A ball screw lifts each leg of a walking machine. Its bearing pair sits in a housing and must be clamped there without play; you design the piece that clamps it.

Take the housing's mouth as z = 0, with the screw's axis as centre. The mouth has an M35 × 1.5 thread, usable for 6 mm, with a 33.5 mm core down to the bearings. Their upper face lies at z = −9. The pair measures 12 × 32 × 20, and only the outer rings may be touched; the inner ring reaches 18.4 mm in diameter. The 16 mm screw passes through and turns.

A flat buffer washer, 33 mm across, is glued on top, so nothing may stand above z = 0. If a leg jams while lifting, the screw pulls the bearings outward with up to 7.1 kN. Six are needed each year.

The space asks for a threaded ring that sinks flush into the mouth. I turn it from 42CrMo4, with thread, bore and clamping face in one chucking, so that the face is square to the thread and presses evenly.

It is 9 mm long. The upper 5 mm carry the M35 × 1.5 thread. The lower 4 mm are a plain nose of 31.6 mm, which passes the core and reaches the bearing.

A recess of 27 mm, 2 mm deep, keeps the ring off the inner ring, and the 17 mm bore leaves 0.5 mm round the screw.

At 7.1 kN, with half the thread's cylinder in shear, the stress is 7,100 / (π × 33.5 × 5 / 2) = 27 MPa.

A hexagon would stand proud, so two 2.5 mm holes, 3 mm deep on a 28 mm circle, take a pin spanner.

The part in build123d (millimetres):

```python
"""Thrust ring."""

from build123d import *

LEAD_IN = 0.5
THRUST_BEARING = (12, 32, 20)
RING_LENGTH = 9
RING_BORE = 17
RING_PINS = (2.5, 3)
LIFT_RING_THREAD = (35, 1.5)
X, Y, Z = Vector(1, 0, 0), Vector(0, 1, 0), Vector(0, 0, 1)
DOWN = (Align.CENTER, Align.CENTER, Align.MAX)


def at(x, y, z, way=Z, side=None):
    """A place whose z looks along way, and whose x along side."""
    return Location(Plane((x, y, z), side or (Y if abs(way.X) > 0.9 else X), way))


def circle(d, z, way=Z, count=4, start=0):
    return [Rot(0, 0, start + 360 / count * k) * at(d / 2, 0, z, way) for k in range(count)]


def drill(places, d, depth):
    with Locations(*places):
        Cylinder(d / 2, depth, align=DOWN, mode=Mode.SUBTRACT)


def stepped(z, outside, inside=((0, 0),), edge=LEAD_IN):
    """The half section of a round piece from z upward: steps of (diameter, length), with the outer corners chamfered."""
    top, sides = z + sum(length for _, length in outside), []
    for steps in (outside, inside):
        points, level = [], z
        for k, (d, length) in enumerate(steps, 1):
            points += [Vector(d / 2, level), Vector(d / 2, level := top if k == len(steps) else level + length)]
        sides.append(points)
    corners, outline = sides[0] + sides[1][::-1], []
    for a, b, c in zip(corners[-1:] + corners, corners, corners[1:] + corners[:1]):
        broken = edge and b.X and (b - a).cross(c - b).Z > 0 and min((a - b).length, (c - b).length) > 2.5 * edge
        outline += [b + (a - b).normalized() * edge, b + (c - b).normalized() * edge] if broken else [b]
    with BuildSketch(Plane.XZ) as half:
        Polygon(*outline, align=None)
    return half.sketch


def threaded_ring(bearing, ring_thread):
    """It clamps the outer rings of a bearing pair."""
    revolve(stepped(-RING_LENGTH, [(bearing[1] - 0.4, 4), (ring_thread[0], RING_LENGTH - 4)], [(bearing[1] - 5, 2), (RING_BORE, 0)]))
    drill(circle(bearing[1] - 4, 0, count=2), *RING_PINS)  # for a pin spanner


with BuildPart() as part:
    threaded_ring(THRUST_BEARING, LIFT_RING_THREAD)

result = part.part
```
